- Job: the clear window of a round stage light. It keeps fingers and dust off 180 LEDs that already form their own 15 degree beams.
- Seat: a plastic lip between radii 104.1 and 105.1. A front ring closes over it with an inner radius of 105.35, and leaves 1.7 mm above the lip. Small pips on the ring, on radius 95, will be made to take up whatever height is left.
- Passing through it, all on radius 95: six round towers, 10.0 mm across, at 30 degrees and every 60 from there; four posts, 6.2 mm across, at 60, 120, 240 and 300 degrees.
- It may run 20 °C warmer than the ring.
- Knocks in transport must not shatter it.
- Cost matters: 30,000 a year for a light that sells cheaply.

Since the LEDs shape the beam, the window can be flat. That rules out the cost of a moulded optic: I cut it from clear sheet with a steel-rule die. Polycarbonate takes knocks that would crack acrylic, and 1.5 mm sheet fits the 1.7 mm space, leaving 0.2 for the pips.

The disc is 210 mm across. That covers 0.9 mm of the lip all round and leaves 0.35 to the ring.

Towers get 10.4 mm holes and posts 7.2, so there is at least 0.2 mm of room on every side. Running 20 °C warmer than the ring, the disc grows by 95 × 0.000065 × 20 = 0.12 mm at that radius, so the holes do not bind.

There are no screws or glue. The lip carries the edge, the pips press slightly further in, and the sheet flexes a little between them.

CAD program (CadQuery, mm):

```python
"""Cover."""

from math import cos, radians, sin
import cadquery as cq

BOSS_D = 5.8
RING_SCREW_R = 95
RING_SCREWS = 6
TOWER_D = 9
COVER_R, COVER_T, COVER_PLAY = 105, 1.5, 0.7


def polar(r, angle):
    return r * cos(radians(angle)), r * sin(radians(angle))


RING_HOLES = [polar(RING_SCREW_R, 90 + k * 360 / RING_SCREWS) for k in range(RING_SCREWS)]
LED_HOLES = [polar(RING_SCREW_R, angle) for angle in (60, 120, 240, 300)]

result = (
    cq.Workplane("XY")
    .circle(COVER_R)
    .pushPoints(RING_HOLES)
    .circle(TOWER_D / 2 + COVER_PLAY)
    .pushPoints(LED_HOLES)
    .circle(BOSS_D / 2 + COVER_PLAY)
    .extrude(COVER_T)
)
```
